- Seals the lid of a small housing that holds a servo, under a drone in rain and spray.
- Housing rim: flat, about 1.4 mm wide, along an outline with corners (y, z, radius), in mm from the housing's connector: (27, -10, 6), (-33, -10, 6), (-33, -56, 2), (-14, -56, 3), (-14, -80, 4), (52, -80, 6), (52, -40, 8).
- The lid stops 1.3 mm from the rim, on five round posts inside the outline, 5.1 across at their foot: (-27, -21), (-27, -46), (-4.5, -74), (38, -74), (27.5, -20).
- M2.5 screws go through the posts, so the posts take the clamping force.
- Opened only for service.
- 20,000 a year.

The posts fix the gap at 1.3 mm, so the seal has to be soft enough to close fully under a thin plastic lid held by five small screws. I use closed-cell foam, 2 mm thick. It is squeezed by 35%, which takes up small waves in rim and lid.

The band follows the rim's outer edge. Its width is set by the posts, which come within about 3.4 mm of that edge. At 3.2 mm the band just passes outside them and needs no screw holes, so no screw pierces the seal. The screws do pierce the lid inside the band, though: water can creep under their heads, down the holes and out past the ends of the posts into the housing. The gasket can't stop that, so each screw needs a bead of sealant under its head, renewed whenever the lid has been off. Only the outer 1.4 mm bears on the rim. The rest gives a strip this long enough body to be handled and laid straight.

It is a flat closed loop, cut in one stroke on a steel-rule die. Whether the squeeze keeps out a jet after months under load is to be tested.

CAD program (FreeCAD, mm):

```python
"""Lid gasket, drawn flat and unsqueezed: x and y here are the brief's y and z, and z points from the lid to the rim."""

import math
import FreeCAD as App
import Part
from FreeCAD import Vector

GASKET_T = 2
GASKET_W = 3.2
SLOT_Z = -56
RELEASE = [(27, -10, 6), (-33, -10, 6), (-33, -80, 6), (-21, -80, 4), (-21, SLOT_Z, 3), (-14, SLOT_Z, 3), (-14, -80, 4), (52, -80, 6), (52, -40, 8)]


def rounded_corners(points, inset):
    """For each corner of an outline drawn in by inset: the corner, its radius, and its arc's start, middle and end."""
    spots, runs = [Vector(p[0], p[1], 0) for p in points], []
    for k, spot in enumerate(spots):
        a, b = (spot - spots[k - 1]).normalize(), (spots[(k + 1) % len(spots)] - spot).normalize()
        turn = math.atan2(a.cross(b).z, a.dot(b))
        inward = Vector(-a.y - b.y, a.x + b.x, 0).normalize()
        corner = spot + inward * (inset / math.cos(turn / 2))
        r = max(points[k][2] - inset * math.copysign(1, turn), 0.3)
        lead, sag = r * abs(math.tan(turn / 2)), math.copysign(r / math.cos(turn / 2) - r, turn)
        runs.append((corner, r, corner - a * lead, corner + inward * sag, corner + b * lead))
    return runs


def drawn_in(points, inset):
    return [(corner.x, corner.y, r) for corner, r, *_ in rounded_corners(points, inset)]


def outline(points):
    """A face from an anticlockwise list of (x, y, corner radius)."""
    runs, edges = rounded_corners(points, 0), []
    for k, (_, r, start, middle, end) in enumerate(runs):
        edges.append(Part.LineSegment(runs[k - 1][-1], start).toShape())
        edges.append(Part.Arc(start, middle, end).toShape())
    return Part.Face(Part.Wire(edges))


def gasket(outer, inner, thickness=GASKET_T):
    up = Vector(0, 0, thickness)
    return outline(outer).extrude(up).cut(outline(inner).extrude(up))


SERVO_ROOM = [*RELEASE[:2], (RELEASE[1][0], SLOT_Z, 2), *RELEASE[5:]]
LID_GASKET = (SERVO_ROOM, drawn_in(SERVO_ROOM, GASKET_W))

result = gasket(*LID_GASKET)
Part.show(result)
```
